A laser scanner, and at the front also a lidar, stands above the robot's deck. Design the post that carries them from the frame. It stands on the middle of a 6 mm structural steel crosspiece and holds up a seat plate of the same steel, whose underside is 74 mm higher.

At the front the seat's middle lies 30 mm ahead of the post's axis. Two M5 screw tips come through the seat 20 mm behind that axis and 16 mm to either side. At the rear a cable bush takes up everything from 20 mm ahead of the axis.

Worst load: somebody grabs the lidar with 200 N, 271 mm above the post's foot. The frame gets wet with disinfectant and is painted after it is joined. Twenty a year.

The 200 N pull makes 200 × 271 = 54 N m at the foot, from any side, which suits a square tube.

I saw it from 30 × 30 × 2 mm S355. Its section modulus is about 1,900 mm³, so the stress stays under 40 MPa, even for a pull toward a corner. A 30 mm tube reaches 15 mm from its axis, which leaves 2.5 mm to the M5 screws behind it and 5 mm to the cable bush. A 35 mm tube would leave no room for the weld beside the screws.

Both ends are cut square at 74 mm and welded to the plates. That closes the tube, so one wall has a 4 mm hole, 25 mm above the foot, through which it can breathe while it is welded. Left open, the hole would let disinfectant run in, stand up to 23 mm deep and rust the bare steel inside. So I have it filled with MS polymer sealant once the frame is painted and the tube is dry inside.

The model, in build123d:

```python
"""Scanner post."""

import math
from dataclasses import dataclass
from build123d import *

PITCH = {3: 0.5, 4: 0.7, 5: 0.8, 6: 1, 8: 1.25, 10: 1.5, 12: 1.75, 16: 2}
SUNK_HEAD = {3: 6.72, 4: 8.96, 5: 11.2, 3.4: 6.9, 4.5: 9.2, 5.5: 11.4}  # ISO 10642 heads, and the countersinks of their clearance holes
DRILL_POINT = 0.3  # height of a drill's cone for each millimetre of its diameter
SHELL_TOP = 345
RIM_T = 4
POD_FLOOR = 421
TUBE = 30
TUBE_T = 2
PLATE_T = 6
CARRIER_TOP = SHELL_TOP - RIM_T


def flat(points, at=Plane.XY):
    """A sketch through (u, v) points; a third number rounds that corner."""
    face = Face(Wire.make_polygon([p[:2] for p in points]))
    for u, v, radius in (p for p in points if len(p) > 2):
        face = face.fillet_2d(radius, [face.vertices().sort_by_distance((u, v, 0))[0]])
    return face.moved(at.location)


def polar(radius, angle):
    return radius * math.cos(math.radians(angle)), radius * math.sin(math.radians(angle))


def radial(radius, angle, z):
    return Plane((*polar(radius, angle), z), (0, 0, 1), (*polar(1, angle), 0))


@dataclass
class Holes:
    """Holes that enter the face at. kind: plain, sunk (for a countersunk head), reamed (through), dowel (blind, reamed), tapped (through) or blind (tapped)."""
    at: Plane
    spots: list
    d: float
    depth: float
    kind: str = "plain"

    @property
    def core(self):
        if self.kind in ("reamed", "dowel"):
            return round(self.d - 0.2, 1)
        return round(self.d - PITCH[self.d], 2) if self.kind in ("tapped", "blind") else self.d

    @property
    def drilled(self):
        return self.depth + (2.5 * PITCH[self.d] if self.kind == "blind" else 0.6 if self.kind == "dowel" else 0)

    def places(self, lift=0):
        return [self.at.location * Pos(u, v, lift) for u, v in self.spots]


def drill(*patterns):
    for h in patterns:
        r, core = h.d / 2, h.core / 2
        profile = [(0, 0), (r, 0), (r, -h.depth), (0, -h.depth)]
        if h.kind in ("blind", "dowel"):
            profile[3:] = [(core, -h.depth), (core, -h.drilled), (0, -h.drilled - h.core * DRILL_POINT)]
        if h.kind == "sunk":
            profile[:2] = [(0, 1), (SUNK_HEAD[h.d] / 2 + 1, 1), (r, r - SUNK_HEAD[h.d] / 2)]
        bit = Solid.revolve(flat(profile, Plane.XZ), 360, Axis.Z)
        add([bit.moved(place) for place in h.places()], mode=Mode.SUBTRACT)


@dataclass
class Sawn:
    """Square tube, or bar if it has no wall, along z from 0."""
    length: float
    wall: float = TUBE_T
    holes: list = ()


VENT = [Holes(radial(TUBE / 2, 0, 25), [(0, 0)], 4, TUBE_T)]  # lets a welded tube breathe; filled with sealant after painting
SCANNER_POST = Sawn(POD_FLOOR - PLATE_T - CARRIER_TOP, holes=VENT)
shape = SCANNER_POST

with BuildPart() as part:
    with BuildSketch():
        RectangleRounded(TUBE, TUBE, shape.wall + 1) if shape.wall else Rectangle(TUBE, TUBE)
        if shape.wall:
            RectangleRounded(TUBE - 2 * shape.wall, TUBE - 2 * shape.wall, 1, mode=Mode.SUBTRACT)
    extrude(amount=shape.length)
    drill(*shape.holes)

result = part.part
```
